On the swinging arm of an exercise bench, a round steel pin housing lies lengthwise on a flat oval tube and touches it only along a line. The arm's locking force comes in at the housing's mouth and tries to roll it off. This part, one on each side of the mouth, braces it.

Seen along the arm, from the tube's centre:
- Tube: 63.5 mm wide, 38.1 mm high, corners of 14 mm radius, wall 2.1 mm, S355.
- Housing: 22.2 mm in diameter, mild steel, its axis on the midline 30.2 mm up.
- A fixed plate sweeps past just above as the arm swings; its underside is 26.2 mm up.
- Force: 7.4 kN sideways at the housing's axis, in either direction.

Each bench has two arms, so 80,000 are needed a year.

The force acts 11.1 mm above the tube's top, so it tips the housing with 7400 × 11.1 = 82 N·m. A line of contact cannot hold that; a foot out to each side can.

The brace is a flat plate set across the arm, cut to fit both curves: the housing's flank on one side and the tube's top and rounded shoulder below. It starts 6 mm from the midline, where the two surfaces nearly meet, and reaches out to 29 mm. Its foot ends on the rounded corner, which is stiffer than the flat.

The sweeping plate limits the height. The top is 25.6 mm up, 0.6 mm below it, and the outer corner is rounded by 4 mm.

S235 plate, 4.76 mm thick, welds to both neighbours, and at this volume a plain blanking die cuts the whole outline in one stroke, as there are no holes to pierce. The part is flat, so the same blank turned over serves the other side.

The model, in CadQuery:

```python
"""Barrel gusset. One on each side of the barrel's mouth leads the pin's force into the arm. Its x runs across the arm, its y up."""

import cadquery as cq

INCH = 25.4
PLATE = 4.76
ARM_TUBE = (2.5 * INCH, 1.5 * INCH, 2.1, 14)
BARREL_D = 0.875 * INCH
BARREL_GUSSET = (6, 29, 6.5)

inner, outer, high = BARREL_GUSSET
w, h, _, r = ARM_TUBE

arm = cq.Workplane("XY").rect(w, h).extrude(PLATE).edges("|Z").fillet(r)
barrel = cq.Workplane("XY").center(0, (h + BARREL_D) / 2).circle(BARREL_D / 2).extrude(PLATE)

result = (
    cq.Workplane("XY")
    .polyline([
        (inner, 0),
        (outer - 2, 0),
        (outer - 2, h / 2 - 4),
        (outer, h / 2 - 4),
        (outer, h / 2 + high),
        (inner, h / 2 + high),
    ])
    .close()
    .extrude(PLATE)
    .edges("|Z").edges(">X").edges(">Y").fillet(4)
    .cut(arm)
    .cut(barrel)
)
```
